Design a cross rail that holds up the 0.8 mm steel top of an office cabinet. A 30 kg printer may stand there; assume all 300 N lands at the middle of one rail.

Datum: the underside of the top sheet, at the cabinet's centre line. The side walls' inner faces are at ±199.2 mm, joined to the top by 29.2 mm inside radii. Two of the four rails also meet uprights, whose outer web faces are at ±179.3 mm and whose tops end 49.2 mm down. The rail should set that spacing in the welding jig.

Keep the space between the uprights free from 40 mm down, for a drawer. More than 150 mm from the centre, a lock's crank turns in the rail's plane from 23 mm down, and a lock ledge rises to 9 mm below the top, 5 mm behind the rail's front face. Rails are also fitted turned round, so treat both ends alike. Quantity: 12,000 a year.

A 300 N load over the 359 mm between the legs bends the rail by 26.9 N·m. A plain angle of 1.2 mm sheet, 20 mm deep, would see about 225 MPa, and DC01 may yield from 140 MPa. Deepening it to 26 mm and turning a 10 mm lip along the bottom brings the stress to about 67 MPa.

The lip is 290 mm long and ends at ±145 mm, short of the lock ledge. There the bending moment is small enough for a 20 mm web, which clears the crank.

The ends run round the shell's curves into legs that reach 70 mm down. Their inner edges are 358.6 mm apart and so gauge the uprights. Flanges 14 mm wide on the top and both sides take spot welds.

The rail is laser cut from DC01 and folded, with notches that keep the bends clear of the curved corners.

The part in FreeCAD (millimetres):

```python
"""Top rail."""

import FreeCAD as App
import Part
from FreeCAD import Vector

THIN = 0.8
FRAME_T = 1.2
THICK_R = 1.5
LAP = 14  # spot-welded flanges
WIDTH = 400
CORNER_R = 30
WALL_X = WIDTH / 2 - THIN
BOX_W = 330
SLIDE_DEEP = 12.7
SLIDE_ROOM = SLIDE_DEEP + 0.4  # bare side space: coated, it lies in the middle of the 12.7 to 13.2 that the slide takes up
UPRIGHT_X = BOX_W / 2 + SLIDE_ROOM
TOP_RAIL_H, TOP_LEG_H, TOP_LIP, TOP_LIP_L, TOP_LIP_DOWN = 20, 70, 10, 290, 26
PLAY = 0.3
SIDES = (-1, 1)


def folded(t, r, at, corner, last):
    """Section of sheet t thick whose middle runs through the three points, bent square at the inside radius r."""
    a = (at - corner).normalize()
    b = (last - corner).normalize()
    center = corner + (a + b) * (r + t / 2)
    diagonal = (a + b).normalize()

    def bend(radius):
        return [center - b * radius, center - diagonal * radius, center - a * radius]

    outer, inner = bend(r + t), bend(r)
    a, b = a * (t / 2), b * (t / 2)
    curves = [
        Part.LineSegment(at - b, outer[0]),
        Part.Arc(*outer),
        Part.LineSegment(outer[2], last - a),
        Part.LineSegment(last - a, last + a),
        Part.LineSegment(last + a, inner[2]),
        Part.Arc(inner[2], inner[1], inner[0]),
        Part.LineSegment(inner[0], at + b),
        Part.LineSegment(at + b, at - b),
    ]
    return Part.Face(Part.Wire([c.toShape() for c in curves]))


# Lipped beam that carries the top; its legs go round the shell's curves to flanges on the sides, and gauge the uprights' webs
m, notch = FRAME_T / 2, 2 * FRAME_T + THICK_R
curve, u, leg = CORNER_R - THIN, WALL_X - m, UPRIGHT_X + FRAME_T


def edges_along_y(plate):
    """Edges that run through the thickness of a plate."""
    return [e for e in plate.Edges if abs(e.CenterOfMass.y - m) < 1e-6]


web = Part.makeBox(2 * (WALL_X - PLAY), FRAME_T, TOP_LEG_H - PLAY, Vector(PLAY - WALL_X, 0, -TOP_LEG_H))
web = web.makeFillet(curve - PLAY, [e for e in edges_along_y(web) if e.CenterOfMass.z > -TOP_LEG_H / 2])

opening = Part.makeBox(2 * leg, FRAME_T, TOP_LEG_H, Vector(-leg, 0, -TOP_RAIL_H - TOP_LEG_H))
opening = opening.makeFillet(TOP_RAIL_H / 2, edges_along_y(opening))

top_notch = Part.makeBox(2 * (WALL_X - curve), FRAME_T, notch, Vector(curve - WALL_X, 0, -notch))
side_notches = [
    Part.makeBox(2 * notch, FRAME_T, TOP_LEG_H, Vector(s * WALL_X - notch, 0, -curve - TOP_LEG_H))
    for s in SIDES
]
for tool in [opening, top_notch] + side_notches:
    web = web.cut(tool)

x = WALL_X - curve - FRAME_T
top_flange = folded(
    FRAME_T, THICK_R, Vector(-x, m, -TOP_RAIL_H), Vector(-x, m, -m), Vector(-x, LAP, -m)
).extrude(Vector(2 * x, 0, 0))

x = TOP_LIP_L / 2
lip = folded(
    FRAME_T,
    THICK_R,
    Vector(-x, m, -TOP_RAIL_H),
    Vector(-x, m, m - TOP_LIP_DOWN),
    Vector(-x, TOP_LIP, m - TOP_LIP_DOWN),
).extrude(Vector(2 * x, 0, 0))

side_flange = folded(
    FRAME_T, THICK_R, Vector(leg, m, -TOP_LEG_H), Vector(u, m, -TOP_LEG_H), Vector(u, LAP, -TOP_LEG_H)
).extrude(Vector(0, 0, TOP_LEG_H - curve - FRAME_T))

result = web.multiFuse(
    [top_flange, lip, side_flange, side_flange.mirror(Vector(0, 0, 0), Vector(1, 0, 0))]
).removeSplitter()
Part.show(result)
```
